This cover closes the back of a robot's elbow, through which a motor and its belt are fitted. The elbow swings 164° between two tines, whose inner faces lie 62.5 mm from its middle.

The seat is a machined plane 52 mm from the elbow axis. On it, u runs down the slope from the foot of the perpendicular to the axis, and y across from the middle. The elbow's outline there spans u −75 to +55 and y ±49; its lower end continues a cylinder of radius 76 about the axis.

- M4 threads, 9.5 deep, at (−50, ±39.5) and (26, ±41.5).
- An earth screw's head, Ø8 and 5.5 high, at (−2, −40.5).
- A cast stop lug rises past the cover from u −41 to 3, and from y = 36 outward.
- The elbow's two round rims, 72 mm in radius about the axis, stand up to 20 mm above the seat on either side of the cover, from y = ±50 to ±61.
- A fixed bar sweeps past 85 mm from the axis, over all that lies below u = −15.

Motor and wires stay under the seat. IP40, 1,500 a year.

The fixed bar sets the height. I carry the elbow's own 76 mm radius on as far as the bar passes, which makes the cover 24 mm high and leaves 9 mm to the bar.

It is moulded in ABS V0 with 2.5 mm walls and draws square to the seat, so the flanks lean in by 1.1°. At ±49 mm they pass 1 mm inside the elbow's own rims, and so stay well inside the tines. Their upper edges are rounded at 16 mm.

The lug would cut through the far flank, so the cover is notched round it with a 1.5 mm gap. The notch has its own wall down to the seat, which keeps the inside closed, and it widens outward and, for draft, upward.

The four M4 × 12 screws sit in wells on 4 mm of plastic and bite 8 mm into the casting. The inner wall passes about 2 mm outside the earth screw's washer.

The model, in build123d:

```python
"""Elbow cover."""

import math
from functools import cache
from build123d import *

DRAFT = math.tan(math.radians(1.5))
LEAST_DRAFT = math.tan(math.radians(1.1))
COVER_WALL = 2.5
SEATS = {"near shoulder": 12, "far shoulder": 7, "arm": 7, "elbow": 4, "near forearm": 20, "far forearm": 10, "box": 4}  # plastic under each cover's screw heads
CLEARANCE = {3: 3.4, 4: 4.5, 5: 5.5, 6: 6.6, 8: 9.0}
COUNTERBORE = {3: 6.5, 4: 8.0, 5: 9.5, 6: 11.0, 8: 14.5}
NOSE_HALF = 49
EDGE_R = 16
ELBOW_SIDE = [(0, 0, 76), (-43, -26, 125), (-120, 79, 20), (-120, 21, 20), (-96, -19, -20)]
ELBOW_SEAT, ELBOW_SEAT_ANGLE = 52, 35  # the cover's plane, from the elbow's axis
LUG_INSIDE = 36
LUG_BAY, LUG_GAP, LUG_FLARE = (-41, 3), 1.5, 10  # the cover is notched round the stop lug
ELBOW_SCREWS = [(u, s * y) for u, y in ((-50, 39.5), (26, 41.5)) for s in (-1, 1)]
CUT, KEEP = Mode.SUBTRACT, Mode.INTERSECT


def on(point, way):
    """A place at a point whose z points that way; its x is the elbow's x, or y where z lies along x."""
    return Plane(point, (0, 1, 0) if abs(way[0]) > 0.999 else Vector(1, 0, 0) - Vector(way) * way[0], way).location


def band(circles, inset=0.0):
    """The face inside a band laid anticlockwise round circles (x, y, r); a negative r is a hollow bend."""
    rounds = [(Vector(x, y), r - inset) for x, y, r in circles]
    if len(rounds) == 1:
        return Face(Wire.make_circle(rounds[0][1], Plane(rounds[0][0])))
    spans = []
    for (a, ra), (b, rb) in zip(rounds, rounds[1:] + rounds[:1]):
        way, lean = (b - a).normalized(), (ra - rb) / (b - a).length
        out = way * lean + Vector(way.Y, -way.X) * math.sqrt(1 - lean * lean)
        spans.append((a + out * ra, b + out * rb))
    edges = []
    for (p, q), (after, _) in zip(spans, spans[1:] + spans[:1]):
        edges += [Edge.make_line(p, q), Edge.make_tangent_arc(q, q - p, after)]
    return Face(Wire(edges))


def tapered(circles, levels, plane=Plane.XY, mode=Mode.ADD):
    """A drafted body: the band at each (height over the plane, inset)."""
    return loft([plane.offset(h) * band(circles, inset) for h, inset in levels], ruled=True, mode=mode)


def across(circles, y0, y1, inset=0.0, mode=Mode.ADD, edge=0.0):
    """A side view drawn from y0 to y1, with draft both ways from the parting at y = 0, and a chamfer round both ends if one is given."""
    levels = [(y0, edge), (y0 + edge, 0), (0, 0), (y1 - edge, 0), (y1, edge)] if edge else [(y0, 0), (0, 0), (y1, 0)]
    return tapered(circles, [(-y, inset + more + abs(y) * DRAFT) for y, more in levels], Plane.XZ, mode)


def outline(points):
    return Face(Wire.make_polygon([Vector(*p) for p in points]))


def prism(points, z0, z1, plane=Plane.XY, mode=Mode.ADD):
    return extrude(plane.offset(z0) * outline(points), z1 - z0, dir=plane.z_dir, mode=mode)


def flank_edges(builder):
    """The edges round the near and the far face."""
    faces = builder.faces().sort_by(Axis.Y)
    return faces[0].edges() + faces[-1].edges()


def box(x0, x1, y0, y1, z0, z1, at=Location(), mode=Mode.ADD):
    return prism([(x0, y0), (x1, y0), (x1, y1), (x0, y1)], z0, z1, Plane(at), mode)


SEAT_WAY = (math.cos(math.radians(ELBOW_SEAT_ANGLE)), 0, math.sin(math.radians(ELBOW_SEAT_ANGLE)))
ELBOW_SEAT_AT = on(Vector(SEAT_WAY) * ELBOW_SEAT, SEAT_WAY)


@cache
def elbow_hood(wall=0.0, lean=0.0):
    """The body that runs from the elbow's nose over its back; the cover's flanks lean in, for draft."""
    half = NOSE_HALF - wall
    with BuildPart() as hood:
        across(ELBOW_SIDE, -60, 60, wall)
        prism([(-half - 220 * lean, -220), (half + 220 * lean, -220), (half - 60 * lean, 60), (-half + 60 * lean, 60)], -220, 220, Plane(ELBOW_SEAT_AT * Plane.YZ.location), KEEP)
        fillet(flank_edges(hood), EDGE_R - wall)
    return hood.part


def lug_bay(gap, flare=0.0):
    """The stop lug's plan on the cover's seat, with a gap round it that may widen outward."""
    u0, u1 = LUG_BAY[0] + 1, LUG_BAY[1] - 1
    return [(u, y, 1 + gap) for u, y in ((u0, LUG_INSIDE + 1), (u1, LUG_INSIDE + 1), (u1 + flare, 2 * NOSE_HALF), (u0 - flare, 2 * NOSE_HALF))]


def cover_form(body, inside, screws, size, seat, pads=(), grooves=False):
    """Adds the pads, and for each screw a boss and a well that ends at the seat's height; grooves are wells open to the side."""
    well, hole = COUNTERBORE[size] / 2, CLEARANCE[size] / 2
    with BuildPart() as outer:
        add(body)
        for points, r, top in pads:
            tapered([(x, y, r) for x, y in points], [(top - 7, -1.5), (top, 0)])
            for x, y in points:
                if (x, y) not in screws:
                    tapered([(x, y, 1.6)], [(top - 2, 0.1), (top + 1, 0)], mode=CUT)
        for x, y in screws:
            tapered([(x, y, well), *[(x + math.copysign(15, x), y, well)] * grooves], [(seat, 0), (seat + 80, -80 * LEAST_DRAFT)], mode=CUT)
    with BuildPart() as room:
        add(inside)
        for x, y in screws:
            tapered([(x, y, well + 1.8), *[(x + math.copysign(15, x), y, well + 1.8)] * grooves], [(-2, 0), (90, -92 * LEAST_DRAFT)], mode=CUT)
            tapered([(x, y, hole)], [(-1, -(seat + 1) * LEAST_DRAFT), (seat, 0)])
    return outer.part, room.part


def elbow_cover_form():
    caps = []
    for wall in (0, COVER_WALL):
        with BuildPart() as cap:
            add(ELBOW_SEAT_AT.inverse() * elbow_hood(wall, LEAST_DRAFT))
            box(-150, 150, -80, 80, -bool(wall), 60, mode=KEEP)
            tapered(lug_bay(LUG_GAP + wall, LUG_FLARE), [(-2, 0), (30, -32 * DRAFT)], mode=CUT)
        caps.append(cap.part)
    return cover_form(*caps, ELBOW_SCREWS, 4, SEATS["elbow"])


form = elbow_cover_form()

with BuildPart() as piece:
    add(form[0])
    add(form[1], mode=CUT)

result = piece.part
```
